- Holds seventeen steel keys sprung down on a thumb piano, and keeps them in line.
- Datum: soundboard face, and the centre of the saddle rod the keys ring from.
- Rod top 9.9 mm above the face. The backstop's round crown, 5 mm radius, is 8 mm high and 35.5 mm behind the rod; its front face is 30.5 mm behind.
- Keys: straight spring steel, 3.8 x 0.8 mm, on 5.75 mm centres. They are pushed in from the front after this part is fixed.
- Each key must press the rod with at least 20 N, at no more than 1,100 MPa.
- Five ST3.9 pan-head screws, heads 7.4 mm wide and 3.2 mm high, stand 25.5 mm behind the rod, at 0, ±23 and ±40.25 mm across.
- The bridge under the rod reaches 5 mm behind it.
- Top no higher than 20 mm. Touched by bare hands. 30,000 a year.

The screws lie under the keys, so the bar is a Z: a foot below, a web the keys pass through, and a lip on top that stiffens the web and covers its edge.

The web's bearing edge is 19.25 mm behind the rod and 8.37 mm above the face, which bows each key by 1.3 mm. That takes 47 N a key, puts 22 N on the rod and stresses the key to 1,030 MPa.

Windows are 4.2 mm wide, 0.2 mm of play each side, and 2.4 mm high so that a key can enter at a slant. Their lower edges clear the screw heads.

Mild steel DC01, 1.5 mm thick, suits a progressive die at this volume. The posts are 1.55 mm, just over the sheet's thickness. The 4.3 mm screw holes start about 1.4 mm from the bend and are drilled after folding. Outer corners have a 2.5 mm radius, and the bar is chrome plated for the hands.

The part in CadQuery (millimetres):

```python
"""Pressure bar. X runs across, Y to the rear and Z up from the soundboard's face.

The origin is at the middle of the web's thickness, 20 mm behind the saddle rod's centre.
BACKSTOP_Y, BRIDGE_Y, BAR_Y and SCREW_Y count from the front end of the box instead.
"""

from math import asin, atan, degrees, hypot
import cadquery as cq

STRIP_W = 10
BACKSTOP_Y = 155
BRIDGE_Y = 119.5
BACKSTOP_H, BRIDGE_H = 8, 9
ROD_D = 1.9
GROOVE_D = 2
BAR_L, BAR_Y, BAR_LIP, BAR_CORNER_R = 100, 139.5, 6, 2.5
BAR_FOOT = BACKSTOP_Y - STRIP_W / 2 - BAR_Y
BAR_T, BAR_H, BAR_BEND_R = 1.5, 14, 1.2
WINDOW_W, WINDOW_H, WINDOW_R = 4.2, 2.4, 0.2
SCREW_Y = 145
CLEAR_D = 4.3
NOTES = "D6 B5 G5 E5 C5 A4 F4 D4 C4 E4 G4 B4 D5 F5 A5 C6 E6".split()
TINE_PITCH = 5.75
TINE_T = 0.8
BOW = 1.3  # a tine is made straight, and its window's edge springs it so far down between rod and backstop
BITE = 0.6  # no effect on this part: it cancels out in WINDOW_TOP
MIDDLE = len(NOTES) // 2
TINE_XS = [(key - MIDDLE) * TINE_PITCH for key in range(len(NOTES))]
SCREW_XS = [TINE_XS[MIDDLE + step] for step in (-7, -4, 0, 4, 7)]
ROD_Z = BRIDGE_H - (GROOVE_D - ROD_D) / 2
SPAN, STEP = BACKSTOP_Y - BRIDGE_Y, ROD_Z - BACKSTOP_H + STRIP_W / 2
RISE = atan(STEP / SPAN) - asin((STRIP_W - ROD_D) / 2 / hypot(SPAN, STEP))
SADDLE = cq.Location((0, BRIDGE_Y, ROD_Z), (-degrees(RISE), 0, 0)) * cq.Location((0, 0, ROD_D / 2 - (BOW - BITE)))
ARM = BAR_Y - BAR_T / 2 - BRIDGE_Y  # from the rod to the window's edge that bears
WINDOW_TOP = (SADDLE * cq.Location((0, ARM, TINE_T - BITE))).toTuple()[0][2]

half = BAR_T / 2
outer_r = BAR_BEND_R + BAR_T
bar = (
    cq.Workplane("YZ")
    .moveTo(BAR_FOOT, 0)
    .lineTo(outer_r - half, 0)
    .tangentArcPoint((-outer_r, outer_r))
    .lineTo(-half, BAR_H - BAR_T - BAR_BEND_R)
    .tangentArcPoint((-BAR_BEND_R, BAR_BEND_R))
    .lineTo(-BAR_LIP, BAR_H - BAR_T)
    .lineTo(-BAR_LIP, BAR_H)
    .lineTo(half - outer_r, BAR_H)
    .tangentArcPoint((outer_r, -outer_r))
    .lineTo(half, BAR_T + BAR_BEND_R)
    .tangentArcPoint((BAR_BEND_R, -BAR_BEND_R))
    .lineTo(BAR_FOOT, BAR_T)
    .close()
    .extrude(BAR_L / 2, both=True)
    .edges("|Z")
    .edges("<Y or >Y")
    .fillet(BAR_CORNER_R)
)

windows = (
    cq.Workplane("XZ", origin=(0, 0, WINDOW_TOP - WINDOW_H / 2))
    .rarray(TINE_PITCH, 1, len(NOTES), 1)
    .rect(WINDOW_W, WINDOW_H)
    .extrude(BAR_T, both=True)
    .edges("|Y")
    .fillet(WINDOW_R)
)
screw_holes = (
    cq.Workplane("XY")
    .pushPoints([(x, SCREW_Y - BAR_Y) for x in SCREW_XS])
    .circle(CLEAR_D / 2)
    .extrude(BAR_H, both=True)
)

result = bar.cut(windows).cut(screw_holes)
```
